A cabinet door has two upright posts of steel tube, joined by three level cross-members. Thin panels fill the fields between. Design the cross-member.

- The posts' facing sides are 480 mm apart.
- The posts are 38.1 mm deep, front to back. The cross-member should be flush with them on both faces.
- It is joined to the posts for good at both ends.
- The door hangs on one post. Someone may lean on the free post with 300 N, shared by the three cross-members.
- It stays visible between the panels, so it should look slim.
- Indoor use; 180 a year.

Rectangular tube of 38.1 x 19.05, with a 3.175 mm wall, matches the posts' depth as bought. One square saw cut at each end, 480 mm apart, finishes the piece. It needs no holes, because welds hold it and the panels can fix to the posts.

Leaning on the free post bends each cross-member into a shallow S. Its share of 100 N gives 100 x 480 / 2 = 24 N m at the weld. Lying flat, the tube has a section modulus of about 1,590 mm³, so the stress is 15 MPa.

Strength would therefore allow a smaller section. I keep the 3.175 mm wall because it is easy to MIG weld to a post without burning through. The 19 mm face keeps the door's cross-members slim.

The model, in OpenSCAD:

```openscad
// Door rail.

$fn = 96;

DOOR_X = 240;
DOOR_POST = [50.8, 38.1];
DOOR_RAIL = 19.05;
RAIL_WALL = 3.175;
RAIL_CORNER = 5;

module rounded_rectangle(w, h, r) {
    offset(r = r)
        square([w - 2 * r, h - 2 * r], center = true);
}

module box_section(w, h, wall, corner) {
    difference() {
        rounded_rectangle(w, h, corner);
        rounded_rectangle(w - 2 * wall, h - 2 * wall, corner - wall);
    }
}

rotate([90, 0, 90])
    linear_extrude(height = 2 * DOOR_X, center = true)
        box_section(DOOR_POST[1], DOOR_RAIL, RAIL_WALL, RAIL_CORNER);
```
